The body of a robotic mower keeps electronics and battery dry and carries everything else. Datum: ground under the rear axle's middle; x left, y rearward, z up, in mm.
- Two gearmotors on the axle at z 125: 36 bodies, 64 flanges with faces at x ±180, four M4 on a 53 circle. Each flange has a 39x2 O-ring in that face.
- Lid at z 238, on a 5 mm rubber cord.
- Steering head: M6 bolts at (±86, −363) and (±86, −297), z 238. It brings a 350 N level knock, at z 295 from the shell or at z 125 from the front wheel. This wheel, 250 across and 50 wide, turns 90° each way about x 0, y −500.
- Height adjuster: screws at (±43, −295) and (±43, −266), z 238. Its moving parts pass down through this level within x ±27, y −299 to −257.
- Cutter links on 8 mm pins at y −335, z 140 and y −165, z 165; links fill x ±97 to ±100.
- Cutter between the links: at its highest, its motor reaches z 170 and its guard y −42. Its cable comes in from below through a sealed M12 connector at (−62, −212).
- Four sliding 10 mm shell posts at (±148, −420) and (±110, 88), with 30 mm seats at z 200. They rise 10, until a washer on each meets the body at z 178.
- Inside: battery 135x42x75, kept low; boards 200x130 and 64x130.
- Splashed, grassy surroundings; 1,500 a year.

The parts to carry are many and the inside must stay dry, so I make one moulding with no seam below the lid. Glass-filled PP stands water and is stiff enough at 3.5 mm with ribs. The floor lies at z 178 and drops to a sump at z 90 for the battery.

The rim's groove is 3.8 deep, which squeezes the cord by 24%. A ribbed shelf ahead of the tub takes the steering head. The worse knock acts 113 below its top: 350 × 113 = 40 N m, over a bolt pitch of 66, is 600 N, or 300 on each of two bolts. Their holes are 7.9 wide, with room for metal sleeves, so the clamping force doesn't rest on plastic that creeps.

Each rear link runs between two ribs, so its pin is held on both sides. The pin holes are drilled in line after moulding. The post wells have 4 mm drains. The tub's walls have 1° of draft; each motor pad needs a slide.

The model, in CadQuery:

```python
"""Main frame."""

import math
import cadquery as cq

WHEEL_R = 125  # over the lugs; also the axle's height
WHEEL_W = 50
TRACK = 444
DRAFT, CORE_DRAFT = 1, 0.6
MOUNTS = [(148, -420, 282), (-148, -420, 282), (110, 88, 266), (-110, 88, 266)]  # x, y, underside of the shell's boss
WELL_Z, WELL_D = 200, 36
MOUNT_D = 10
MOUNT_GUIDE_Z = 178
GEARMOTOR_D = 36
FLANGE_D = 64
FLANGE_PCD = 53
WHEEL_OFFSET = 17  # to the wheel's inner face
FLANGE_SCREWS = 4
PAD_X = TRACK / 2 - WHEEL_W / 2 - WHEEL_OFFSET
TUB_W, TUB_FRONT, TUB_REAR, TUB_R = 340, -235, 58, 20
RIM_Z, FLOOR_Z, SUMP_Z, SUMP_Y, FRAME_WALL = 238, 178, 90, -38, 3.5
RIM_W = 8.5
RIM_T = 7
GROOVE_W = 6.4
GROOVE_DEPTH = 3.8
LID_SCREW_OUT = 12
LID_SCREWS = [*((side * (TUB_W / 2 + LID_SCREW_OUT), y) for side in (1, -1) for y in (*range(-213, -37, 35), 38)),
              *((70 * k, y) for y in (TUB_FRONT - LID_SCREW_OUT, TUB_REAR + LID_SCREW_OUT) for k in range(-2, 3))]
SHELF = [(TUB_W / 2 + RIM_W, -200), (TUB_W / 2 + RIM_W, -450, 28), (122, -450, 24), (92, -378, 20)]  # half of the nose
SHELF_RIB_Z, BOSS_Z = 190, 196
PILOT_4, PILOT_3 = 2.9, 2.1  # for the tapping screws
BRACKET_BOLTS = [(side * 86, y) for side in (1, -1) for y in (-363, -297)]
PIN_HOLE = 8.3
FRONT_PIVOT, REAR_PIVOT = (-335, 140), (-165, 165)  # y and z in the frame
LUG_RIB_X = 103
INNER_RIB_X = 93
KNOB_Y = -286
HEIGHT_LEG_X = 30
HEIGHT_SCREWS = [(side * 43, y) for side in (1, -1) for y in (-295, -266)]
MAIN_AT = (-10, -125)
MAIN_HOLES = [(x, y) for x in (-94, 0, 94) for y in (-59, 59)]
SHUTDOWN_AT = (128, -125)
SHUTDOWN_HOLES = [(x, y) for x in (-26, 26) for y in (-59, 59)]
BATTERY = (135, 42, 75)
BATTERY_Y = 9
SPONGE_L = 90
STRAP_SCREWS = [(35, -49), (-35, -49)]
FLOOR_PORT = (-62, -212)
SIDES = (1, -1)


def outline(points):
    """A sketch through corners (u, v) or (u, v, radius)."""
    if sum(a[0] * b[1] - a[1] * b[0] for a, b in zip(points, [*points[1:], points[0]])) < 0:
        points = points[::-1]
    sketch = cq.Sketch().polygon([p[:2] for p in [*points, points[0]]])
    for u, v, *radius in points:
        if radius:
            sketch = sketch.vertices(cq.selectors.NearestToPointSelector((u, v, 0))).fillet(radius[0]).reset()
    return sketch


def mirrored(half):
    """The corners of a symmetric outline from those of its +u half."""
    return [*half, *((-u, *rest) for u, *rest in reversed(half) if u)]


def slab(sketch, start, end, plane="XY", taper=0):
    """Extrudes a sketch from one level of a plane to another; a taper narrows it on the way."""
    return cq.Workplane(plane).workplane(offset=start).placeSketch(sketch).extrude(end - start, taper=taper)


def post(spots, diameter, start, end, plane="XY", taper=0):
    """Round bosses or holes at the spots of a plane, from one level to another; the diameter holds at the end."""
    radius, length = diameter / 2, abs(end - start)
    origin, way = cq.Vector(0, 0, 0), cq.Vector(0, 0, math.copysign(1, start - end))
    if taper:
        foot = radius + length * math.tan(math.radians(taper))
        body = cq.Solid.makeCone(radius, foot, length, origin, way)
    else:
        body = cq.Solid.makeCylinder(radius, length, origin, way)
    return cq.Workplane(plane).workplane(offset=end).pushPoints(spots).eachpoint(lambda loc: body.moved(loc), True)


def cored(spots, diameter, mouth, floor):
    """Moulded holes that widen toward their mouth."""
    return post(spots, diameter, mouth, floor, taper=CORE_DRAFT)


def ring_of(count, circle, start=0):
    """Spots evenly spaced on a pitch circle."""
    return [(circle / 2 * math.cos(a), circle / 2 * math.sin(a)) for a in (math.radians(start + 360 * k / count) for k in range(count))]


def pad(width, length, radius=0, at=(0, 0)):
    """A rectangular sketch with rounded corners."""
    corner = (radius,) if radius else ()
    return outline([(at[0] + u * width / 2, at[1] + v * length / 2, *corner) for u, v in ((1, 1), (-1, 1), (-1, -1), (1, -1))])


FRONT = cq.Plane.named("XZ")  # (x, z), levels count toward the nose
SIDE = cq.Plane.named("YZ")  # (y, z), levels count along x
FLANGE_HOLES = ring_of(FLANGE_SCREWS, FLANGE_PCD, 45)


def tub_plan(grow):
    return pad(TUB_W + 2 * grow, TUB_REAR - TUB_FRONT + 2 * grow, TUB_R + grow, (0, (TUB_FRONT + TUB_REAR) / 2))


def tub_body(wall):
    """The tub with its sump behind the cutter, or the room in it."""
    under_floor = outline([(-300, FLOOR_Z + wall), (SUMP_Y - 1.6 + wall, FLOOR_Z + wall, 3 + wall), (SUMP_Y + wall, SUMP_Z - 1), (-300, SUMP_Z - 1)])
    return slab(tub_plan(-wall), RIM_Z, SUMP_Z + wall, taper=DRAFT).cut(slab(under_floor, -200, 200, SIDE))


def fin(profile, level, plane, tip=2.6, hanging=True):
    """A rib of this (u, z) profile at one level of an upright plane, drafted toward its free edge."""
    low, high = min(p[1] for p in profile), max(p[1] for p in profile)
    root = tip + 2 * (high - low) * math.tan(math.radians(CORE_DRAFT))
    below, above = (tip, root) if hanging else (root, tip)
    across = cq.Plane(plane.zDir * level, plane.zDir, plane.zDir.cross(cq.Vector(0, 0, 1)))
    wedge = slab(outline(mirrored([(below / 2, low), (above / 2, high)])), -600, 600, across)
    return slab(outline(profile), level - root, level + root, plane).intersect(wedge)


def shifted(spots, at):
    return [(x + at[0], y + at[1]) for x, y in spots]


LARGE_BOSSES = [*shifted(MAIN_HOLES, MAIN_AT), *STRAP_SCREWS]
SMALL_BOSSES = shifted(SHUTDOWN_HOLES, SHUTDOWN_AT)
AXLE = [(0, WHEEL_R)]
PAD_SCREWS = shifted(FLANGE_HOLES, AXLE[0])
WELLS = [(x, y) for x, y, _ in MOUNTS]


def shelf_plan(inset):
    (x0, y0), (x1, y1, r1), (x2, y2, r2), (x3, y3, r3) = SHELF
    return outline(mirrored([(x0 - inset, y0), (x1 - inset, y1 + inset, r1 - inset), (x2 + inset * 0.66, y2 + inset, r2 - inset), (x3 + inset * 0.66, y3 + inset, r3 + inset)]))


def shelf_skirt():
    behind = outline([(TUB_FRONT - 12, SHELF_RIB_Z - 1), (TUB_FRONT + 18, RIM_Z), (0, RIM_Z), (0, SHELF_RIB_Z - 1)])
    return (
        slab(shelf_plan(0.5), RIM_Z - 1, SHELF_RIB_Z, taper=CORE_DRAFT)
        .cut(slab(shelf_plan(3.6), SHELF_RIB_Z, RIM_Z - 1, taper=CORE_DRAFT))
        .cut(slab(behind, -200, 200, SIDE))
    )


def frame_moulding():
    under, floor, sump = RIM_Z - FRAME_WALL, FLOOR_Z + FRAME_WALL, SUMP_Z + FRAME_WALL
    (front_y, front_z), (rear_y, rear_z) = FRONT_PIVOT, REAR_PIVOT
    lug, fork = front_z - 11, rear_z - 11
    frame = (
        tub_body(0)
        .union(slab(tub_plan(RIM_W), RIM_Z, RIM_Z - RIM_T, taper=DRAFT))
        .union(post(LID_SCREWS, 9, RIM_Z, RIM_Z - 18, taper=DRAFT))
    )
    # Ribbed shelf for the steering, the height adjuster and the front links
    frame = frame.union(slab(shelf_plan(0), RIM_Z, under)).union(shelf_skirt())
    for side in SIDES:
        frame = (
            frame
            .union(fin([(front_y - 37, under), (front_y - 36, SHELF_RIB_Z), (front_y - 11, lug, 10), (front_y + 11, lug, 10), (front_y + 40, SHELF_RIB_Z - 8),
                        (TUB_FRONT + 2, SHELF_RIB_Z - 8), (TUB_FRONT + 2, under)], side * LUG_RIB_X, SIDE))
            .union(fin([(-376, under), (-376, SHELF_RIB_Z + 2), (TUB_FRONT + 2, SHELF_RIB_Z + 2), (TUB_FRONT + 2, under)], side * 58, SIDE))
            .union(fin([(side * LUG_RIB_X, under), (side * LUG_RIB_X, front_z + 14), (side * 150, SHELF_RIB_Z + 2),
                        (side * (SHELF[0][0] - 2.5), SHELF_RIB_Z + 2), (side * (SHELF[0][0] - 2.5), under)], -front_y, FRONT))
        )
        for x in (LUG_RIB_X, INNER_RIB_X):  # forks for the rear links
            frame = frame.union(fin([(rear_y - 28, FLOOR_Z + 1), (rear_y - 11, fork, 10), (rear_y + 11, fork, 10), (rear_y + 28, FLOOR_Z + 1)], side * x, SIDE, 3))
    frame = (
        frame
        .union(fin([(-LUG_RIB_X, under), (-LUG_RIB_X, SHELF_RIB_Z + 4), (LUG_RIB_X, SHELF_RIB_Z + 4), (LUG_RIB_X, under)], 309, FRONT))
        .union(post(BRACKET_BOLTS, 15, under, RIM_Z - 4.5))
        .union(post(HEIGHT_SCREWS, 8.5, under, RIM_Z - 17, taper=DRAFT))
    )
    # Wells for the shell's springs
    for x, y in WELLS[2:]:
        frame = (
            frame
            .union(slab(pad(WELL_D + 10, 30, at=(x, y - 10)), RIM_Z, under))
            .union(fin([(TUB_REAR - 2, under), (TUB_REAR - 2, MOUNT_GUIDE_Z - 20), (y - 7, MOUNT_GUIDE_Z + 6), (y - 7, under)], x, SIDE))
        )
    frame = (
        frame
        .union(post(WELLS, WELL_D + 6, RIM_Z, WELL_Z - FRAME_WALL, taper=DRAFT))
        .union(post(WELLS, MOUNT_D + 6.4, WELL_Z - 1, MOUNT_GUIDE_Z, taper=DRAFT))
        .cut(post(WELLS, WELL_D, RIM_Z, WELL_Z, taper=DRAFT))
        .cut(cored(WELLS, MOUNT_D + 0.3, MOUNT_GUIDE_Z, WELL_Z))
        .cut(post(shifted(WELLS, (15.5, 0)), 4, WELL_Z - FRAME_WALL, WELL_Z))  # drains
    )
    # Pads for the rear gearmotors
    for side in SIDES:
        wall, face = side * (TUB_W / 2 - 4), side * PAD_X
        frame = (
            frame
            .union(post(AXLE, FLANGE_D, wall, face, SIDE, DRAFT))
            .cut(post(AXLE, FLANGE_D - 5.4, face, side * (TUB_W / 2 - 1.2), SIDE, DRAFT))
            .union(post(AXLE, GEARMOTOR_D + 8.6, wall, face, SIDE, DRAFT))
            .union(post(PAD_SCREWS, 9.6, wall, face, SIDE, DRAFT))
            .cut(post(PAD_SCREWS, 5, face, face - side * 11, SIDE))  # for brass inserts
        )
    frame = frame.cut(tub_body(FRAME_WALL))
    for side in SIDES:
        frame = frame.cut(post(AXLE, GEARMOTOR_D + 0.4, side * PAD_X, side * (TUB_W / 2 - 10), SIDE, CORE_DRAFT))
    # Inside: bosses for the boards, and the battery's cradle
    frame = (
        frame
        .union(post(LARGE_BOSSES, 8.5, floor, BOSS_Z, taper=DRAFT))
        .cut(cored(LARGE_BOSSES, PILOT_4, BOSS_Z, floor))
        .union(post(SMALL_BOSSES, 6.5, floor, BOSS_Z, taper=DRAFT))
        .cut(cored(SMALL_BOSSES, PILOT_3, BOSS_Z, floor))
    )
    for side in SIDES:
        frame = (
            frame
            .union(fin([(SUMP_Y + 1.5, sump), (TUB_REAR - 4, sump), (TUB_REAR - 4, 150), (SUMP_Y + 1.5, 150)], side * (BATTERY[0] / 2 + 2), SIDE, 2, False))
            .union(slab(pad(2, BATTERY[1], at=(side * (SPONGE_L / 2 + 1.2), BATTERY_Y)), sump, sump + 5, taper=DRAFT))
        )
        for wall, way in ((SUMP_Y + 1.5, -1), (TUB_REAR - 4, 1)):
            edge = BATTERY_Y + way * (BATTERY[1] / 2 + 0.3)
            frame = frame.union(fin([(wall, sump), (edge, sump), (edge + way * 0.6, 145), (edge + way * 5, 150), (wall, 150)], side * 40, SIDE, 2, False))
    groove = slab(tub_plan(GROOVE_W), RIM_Z, RIM_Z - GROOVE_DEPTH, taper=DRAFT).cut(slab(tub_plan(0), RIM_Z, RIM_Z - GROOVE_DEPTH, taper=-DRAFT))
    return (
        frame
        .cut(groove)
        .cut(cored(LID_SCREWS, PILOT_4, RIM_Z, RIM_Z - 15.5))
        .cut(cored(HEIGHT_SCREWS, PILOT_4, RIM_Z, RIM_Z - 17))
        .cut(post(BRACKET_BOLTS, 7.9, RIM_Z, RIM_Z - 4.5))
        .cut(post([FLOOR_PORT], 12.2, FLOOR_Z, floor))
        .cut(slab(pad(2 * HEIGHT_LEG_X - 4.4, 48, 2, (0, KNOB_Y + 8)), under, RIM_Z, taper=-DRAFT))
    )


result = frame_moulding().cut(post([FRONT_PIVOT, REAR_PIVOT], PIN_HOLE, -110, 110, SIDE))
```
